The lifts of our library robot hang on the back of one upright aluminium profile. Its foot is only 20 mm deep, and it needs bracing to the deck from the front. 150 a year.

Datum: the profile's centre at deck level. The profile is 80 wide and has a 6 mm T-slot up the middle of each narrow side. The deck has two M5 clinch nuts 53 in front of the centre, 20 to each side. A circuit board's edge stands 74 in front. Belt pulleys run beside the profile, from 55 off its centreline outward.

Somebody leaning on an antenna pulls down with 150 N at 159 behind the profile's centre. Treat the brace as if it took that moment alone.

150 N × 159 mm is 24 N·m, which tries to lift the brace's front. From the profile's back edge to the deck screws is 63 mm, so the two M5 screws share about 380 N. That is easy for 2.28 mm 5052, laser-cut and bent to a U.

The U is 80 wide inside and straddles the profile. Its floor lies on the deck in front and stops 3 short of the profile. The two cheeks run on along the narrow sides, where M5 screws into T-nuts hold each at 22.5 and 56.5 above the deck. Two screws per side, 34 apart, resist turning; one would not.

The cheeks slope from 65.5 high at the profile to 20 at the front, where the bending fades. The front edge is 73 from the datum, 1 short of the board. The cheeks' outer faces are 42.3 from the centreline, so the screw heads also clear the pulleys.

The part in FreeCAD (millimetres):

```python
"""Spine gusset. The origin is on the deck, 65 in front of the profile's centre; x points to the back, z up."""

import FreeCAD as App
import Part
from FreeCAD import Vector

THIN = 1.52
SHEET = 2.28
THICK = 3.04
PLATE = 4.76
LAP_T = 2
CLEAR = {3: 3.4, 4: 4.5, 5: 5.5, 6: 6.6}
BEND_R = {THIN: 2, SHEET: 2.5, THICK: 4, PLATE: 5, LAP_T: 20}
CHASSIS_Z = 82
BASE_GAP = 108
CHASSIS_TOP = CHASSIS_Z + PLATE
DECK_Z = CHASSIS_TOP + BASE_GAP
DECK_TOP = DECK_Z + PLATE
CELL = 20
SPINE_X = 65
SPINE_FRONT, SPINE_BACK, SPINE_HALF = SPINE_X - CELL / 2, SPINE_X + CELL / 2, 2 * CELL
GUSSET_X, GUSSET_SCREW_Z, GUSSET_FOOT = -8, (222, 256), ((12, -20), (12, 20))


def prism(points, direction):
    """The closed polygon through the points, extruded."""
    points = [Vector(*p) for p in points]
    return Part.Face(Part.makePolygon(points + points[:1])).extrude(direction)


def bend_edges(shape, z):
    """The two edges along x at the foot of the flanges, at height z."""
    return [e for e in shape.Edges
            if abs(e.CenterOfMass.z - z) < 1e-4 and abs(e.CenterOfMass.y) > SPINE_HALF - 1]


FAR = 400  # past every face of the body, across it

top = GUSSET_SCREW_Z[1] - DECK_TOP + 9
outer = SPINE_HALF + SHEET
section = [(-outer, top), (-outer, 0), (outer, 0), (outer, top),
           (SPINE_HALF, top), (SPINE_HALF, SHEET), (-SPINE_HALF, SHEET), (-SPINE_HALF, top)]
gusset = prism([(GUSSET_X, y, z) for y, z in section], Vector(SPINE_BACK - GUSSET_X, 0, 0))
gusset = gusset.makeFillet(BEND_R[SHEET], bend_edges(gusset, SHEET))
gusset = gusset.makeFillet(BEND_R[SHEET] + SHEET, bend_edges(gusset, 0))

side = [(GUSSET_X, -1), (SPINE_FRONT - 3, -1), (SPINE_FRONT - 3, 9), (SPINE_BACK - 1, 9),
        (SPINE_BACK - 1, top), (SPINE_FRONT - 3, top), (GUSSET_X, 20)]
gusset = gusset.common(prism([(x, -FAR, z) for x, z in side], Vector(0, 2 * FAR, 0)))

holes = [Part.makeCylinder(CLEAR[5] / 2, 2 * FAR, Vector(SPINE_X, -FAR, z - DECK_TOP), Vector(0, 1, 0))
         for z in GUSSET_SCREW_Z]
holes += [Part.makeCylinder(CLEAR[5] / 2, SHEET + 2, Vector(x, y, -1)) for x, y in GUSSET_FOOT]
gusset = gusset.cut(holes).removeSplitter()

result = gusset
Part.show(result)
```
